Two of these close each forearm of a two-armed robot, one turned half round the forearm's length; 240 a year.

- Datum: the elbow axis at the arm's middle; x along the forearm, z outward. The halves meet at z 0.
- The elbow's cover ends at x 120, round, 68 mm across. The forearm turns against it.
- Fixing: a metal plate with its outer face at z 54 and M3 threads at x 165, y ±21 and x 326, y 0.
- Inside: a drive 62 mm in diameter, its axis along z at x 223.
- A belt joins pulleys at x 223 and x 375. Belt and flanges reach 29.5 mm from the pulley axes, up to z 47.5.
- Belt guard, a separate part: a wall at z 32.3 to 33.3, 61 mm wide, from x 306.5 up to the wrist pulley, whose own flange closes the rest.
- The wrist swings about the axis at x 375. Beyond x 309 the cover must leave free everything within 33 mm of the middle plane, for the wrist and the guard's face.
- Handled by the public; light knocks only.

The belt decides the outline. A raised panel runs from x 139 round the wrist pulley, and its inner face clears belt and flanges by 1.3 mm at the tip. Its wall is 2 mm, to keep the wrist slim; the rest has 2.5 mm.

At the elbow the cover starts round, 68 mm across and 1 mm from its neighbour, and then swells to 76 mm wide round the drive. Beyond x 309 everything below z 33 is cut away, so only a cheek remains beside the swinging wrist. Its open side shows no belt: the guard and the pulley's flange keep fingers out, and the belt must not run without them. A flat 52 mm boss marks the pivot.

Three M3 screws hold it to the plate through 2 mm pads, with their seats 1 mm below the panel's face.

The same shape serves both sides of both arms. Even so I sinter it in PA12: the deep cheek and the screw pads would need a costly mould, and 240 a year is few to carry that.

CAD program (build123d, mm):

```python
"""Forearm cover."""

import math
from bisect import bisect
from functools import cache
from itertools import accumulate
from build123d import *

FOREARM = 375
WALL = 2.5  # covers
DOWN = (Align.CENTER, Align.CENTER, Align.MAX)


def section(x, y0, y1, z0, z1, n, mid, slope, side):
    """The outline across X at x: y0 to y1 wide at height mid, z0 to z1 high. n: 2 an ellipse, 3 full, 6 nearly square; (above, below) if they differ. Both halves lean in from mid by slope, the draft."""
    y, half, edges = (y0 + y1) / 2, (y1 - y0) / 2, []
    for high, power in zip((z1 - mid, z0 - mid), n if isinstance(n, tuple) else (n, n)):
        if abs(high) < 1e-6:
            edges.append(Edge.make_line((x, y1, mid), (x, y0, mid)))
            continue
        lean = min(slope * abs(high), 0.6 * half)
        turns = [k * math.pi / 400 for k in range(401)]
        rise = [abs(math.sin(t)) ** (2 / power) if 0 < k < 400 else 0 for k, t in enumerate(turns)]
        fine = [Vector(x, y + (half - lean * r) * math.copysign(abs(math.cos(t)) ** (2 / power), math.cos(t)), mid + high * r) for t, r in zip(turns, rise)]
        run = [0, *accumulate((b - a).length for a, b in zip(fine, fine[1:]))]
        spots = [(bisect(run, s := run[-1] * k / 12) - 1, s) for k in range(1, 12)]
        points = [fine[0], *(fine[i] + (fine[i + 1] - fine[i]) * ((s - run[i]) / (run[i + 1] - run[i])) for i, s in spots), fine[-1]]
        ways = [Vector(0, -lean, way * high).normalized() * (run[-1] / 12) for way in (1, -1)]
        edges.append(Edge.make_spline(points, ways, parameters=list(range(13)), scale=False))
    return Wire([edges[side < 0], Edge.make_line((x, y0, mid), (x, y1, mid))] if side else edges)


def rounded(s, depth, how):
    """Rows that close the end s over depth: a "dome", a barrel about "y" or "z" (which narrows at its tip, for draft), or "flat" with an edge of that radius."""
    x, y0, y1, z0, z1, n, mid = s
    y, out = (y0 + y1) / 2, []
    for f in (0.12, 0.2, 0.3, 0.4, 0.5, 0.6, 0.7, 0.8, 0.87, 0.93, 0.97, 0.99, 1):
        fy, fz = {"dome": (f, f), "y": (1, f), "z": (f, 1 - (1 - f) ** 4 * 1.3), "flat": (1, 1)}[how]
        edge = abs(depth) * (1 - f) * (how == "flat")
        out.append((x + depth * (1 - math.sqrt(1 - f * f)), y + (y0 - y) * fy + edge, y + (y1 - y) * fy - edge, mid + (z0 - mid) * fz + edge, mid + (z1 - mid) * fz - edge, n, mid))
    return out


def even(rows):
    """Rows at even steps, on curves that pass through the given ones and never overshoot them: a loft through uneven sections bulges."""
    flat = [(*r[:5], *(r[5] if isinstance(r[5], tuple) else (r[5], r[5])), r[6]) for r in rows]
    steps = [math.hypot(b[0] - a[0], max(abs(v - u) for u, v in zip(a[1:5], b[1:5]))) for a, b in zip(flat, flat[1:])]
    rates = [[(v - u) / h for u, v in zip(a, b)] for a, b, h in zip(flat, flat[1:], steps)]
    slopes = [rates[0], *([2 * p * q / (p + q) if p * q > 0 else 0 for p, q in zip(a, b)] for a, b in zip(rates, rates[1:])), rates[-1]]
    out, count = [], min(max(round(sum(steps) / 15), 20), 40)
    for i in range(count):
        s, k = i * sum(steps) / (count - 1), 0
        while k < len(steps) - 1 and s > steps[k]:
            s, k = s - steps[k], k + 1
        t, h = s / steps[k], steps[k]
        r = [(1 + 2 * t) * (1 - t) ** 2 * a + t * (1 - t) ** 2 * h * p + t * t * (3 - 2 * t) * b + t * t * (t - 1) * h * q for a, b, p, q in zip(flat[k], flat[k + 1], slopes[k], slopes[k + 1])]
        out.append((*r[:5], (r[5], r[6]), r[7]))
    return out


def laid(rows, wall, start, end, past):
    rows = [(*r[:5], r[5] if len(r) > 5 else 2.5, r[6] if len(r) > 6 else (r[3] + r[4]) / 2) for r in rows]
    if wall:
        slope = lambda k, i: (rows[min(k + 1, len(rows) - 1)][i] - rows[max(k - 1, 0)][i]) / (rows[min(k + 1, len(rows) - 1)][0] - rows[max(k - 1, 0)][0])
        rows = [(r[0], *(r[i] + wall * math.hypot(1, slope(k, i)) * (1 if i % 2 else -1) for i in range(1, 5)), *r[5:]) for k, r in enumerate(rows)]
    for way, how in ((1, start), (-1, end)):
        first, rest = (rows[0], rows[1:]) if way > 0 else (rows[-1], rows[-2::-1])
        first = (first[0] + way * (wall if how else -past * bool(wall)), *first[1:])
        rows = ((rounded(first, way * max(how[0] - wall, 1), how[1]) if how else [first]) + rest)[::way]
    return even(rows)


def body(rows, wall=0.0, start=None, end=None, side=0, past=1.0, draft=1.5, at=Plane.XY):
    """A smooth solid along X through rows (x, y0, y1, z0, z1, n, mid); n and mid may be left off; mid = z0 (a flat bottom) is for solid bodies with square or dome ends only.
    start, end: (depth, "dome", "y", "z" or "flat") closes that end inside the first or last x, round or with an edge radius, and the next row lies further in than depth; None cuts it square and leaves it open.
    With wall: the room inside, which runs past an open end. side: 1 or -1 gives only what lies above or below mid; a room then reaches 1 past it, so that a half shell is the one less the other. at: where X, Y and Z lie."""
    rows = [(*r[:6], r[6] - side * bool(wall)) for r in laid(rows, wall, start, end, past)]
    near = [(rows[max(k - 1, 0)], rows[min(k + 1, len(rows) - 1)]) for k in range(len(rows))]
    steep = [min(math.hypot(1, max(abs(b[1] - a[1]), abs(b[2] - a[2])) / (b[0] - a[0])), 4) for a, b in near]
    return Solid.make_loft([at * section(*r, math.tan(math.radians(draft)) * s, side) for r, s in zip(rows, steep)])


CLEAR = {2: 2.4, 2.5: 2.9, 3: 3.4, 4: 4.5, 5: 5.5, 6: 6.6, 8: 9, 10: 11}
COUNTERBORE = {2.5: 5.2, 3: 6.2, 4: 7.8, 5: 9.5, 6: 11, 8: 14}
COVER_GRIP = 3
BOSS_D = 10
WELL_D = 6.6


def chamfered(outline):
    """The half section of a round piece: (radius, height) corners, a third number chamfers one."""
    points = []
    for before, corner, after in zip([outline[-1], *outline], outline, [*outline[1:], outline[0]]):
        here = Vector(corner[:2])
        points += [here + (Vector(other[:2]) - here).normalized() * corner[2] for other in (before, after)] if len(corner) > 2 else [here]
    return [(p.X, p.Y) for p in points]


def turned(outline):
    return Plane.XZ * Face(Wire.make_polygon(chamfered(outline)))


def plain_holes(places, d, depth, mode=Mode.SUBTRACT):
    with Locations(*places):
        Cylinder(d / 2, depth, align=DOWN, mode=mode)


def screw_holes(places, m, depth, sink=0.0):
    plain_holes(places, CLEAR[m], depth)
    if sink:
        plain_holes(places, COUNTERBORE[m], sink)


def bosses(places, below=COVER_GRIP, above=20, d=BOSS_D):
    """Keeps pillars standing in the room of a cover; each place is the face under a screw's head."""
    plain_holes([p * Pos(0, 0, above) for p in places], d, above + below)


def wells(places, above=20, grip=COVER_GRIP):
    plain_holes([p * Pos(0, 0, above) for p in places], WELL_D, above)
    screw_holes(places, 3, grip)


def block(x, y, z, mode=Mode.ADD):
    """A box between pairs of coordinates."""
    with Locations((sum(x) / 2, sum(y) / 2, sum(z) / 2)):
        Box(abs(x[1] - x[0]), abs(y[1] - y[0]), abs(z[1] - z[0]), mode=mode)


FOREARM_ROWS = [(121, -34, 34, -34, 34, 2, 0), (129, -35, 35, -43, 43, 2.6, 0), (142, -37, 37, -50, 50, 3.5, 0), (166, -38, 38, -51, 51, 4, 0), (240, -38, 38, -51, 51, 4, 0), (309, -35, 35, -51, 51, 4, 0)]
BARREL_R = 41
PRONG_Z = (48, 54)
FORK_SLOT = (FOREARM_ROWS[-1][0], 33)
WRIST_BOSS = (52, 59)
FOREARM_SCREWS = [(165, -21), (165, 21), (326, 0)]
PANEL_X, PANEL_HALF, PANEL_Z, PANEL_CORNER, PANEL_EDGE_R = 139, (34.5, 33), (20, 57), 20, 6  # the raised side of the forearm
PANEL_WALL = 2  # it clears belt and pulley by 1.3


def forearm_screws():
    return [Pos(x, y, PRONG_Z[1] + PANEL_WALL) for x, y in FOREARM_SCREWS]


def forearm_panel(inset):
    root, tip = (half - inset for half in PANEL_HALF)
    with BuildPart(mode=Mode.PRIVATE) as panel:
        with BuildSketch(Plane.XY.offset(PANEL_Z[0])) as outline:
            with BuildLine():
                Polyline((FOREARM, tip), (PANEL_X + inset, root), (PANEL_X + inset, -root), (FOREARM, -tip))
                TangentArc((FOREARM, -tip), (FOREARM, tip), tangent=(FOREARM - PANEL_X - inset, root - tip))
            make_face()
            fillet(outline.vertices().group_by(Axis.X)[0], PANEL_CORNER - inset)
        extrude(amount=PANEL_Z[1] - PANEL_Z[0] - inset)
        fillet(panel.edges().group_by(Axis.Z)[-1], PANEL_EDGE_R - inset)
    return panel.part


@cache
def make_forearm_cover():
    (end, half), (boss_d, boss_z) = FORK_SLOT, WRIST_BOSS
    with BuildPart() as room:
        add(body(FOREARM_ROWS, WALL, side=1, past=0.2, draft=0))
        split(bisect_by=Plane.YZ.offset(end), keep=Keep.BOTTOM)
        add(forearm_panel(PANEL_WALL))
        bosses(forearm_screws(), PANEL_WALL)
    with BuildPart() as cover:
        add(body(FOREARM_ROWS, side=1, draft=0))
        add(forearm_panel(0))
        with Locations((FOREARM, 0)):
            add(Solid.revolve(turned([(0, PANEL_Z[1] - 1), (boss_d / 2, PANEL_Z[1] - 1), (boss_d / 2, boss_z, 1.5), (0, boss_z)]), 360, Axis.Z))
        add(room.part, mode=Mode.SUBTRACT)
        block((end, 2 * FOREARM), (-BARREL_R, BARREL_R), (-1, half), Mode.SUBTRACT)
        wells(forearm_screws(), grip=PANEL_WALL)
    return cover.part


result = make_forearm_cover()
```
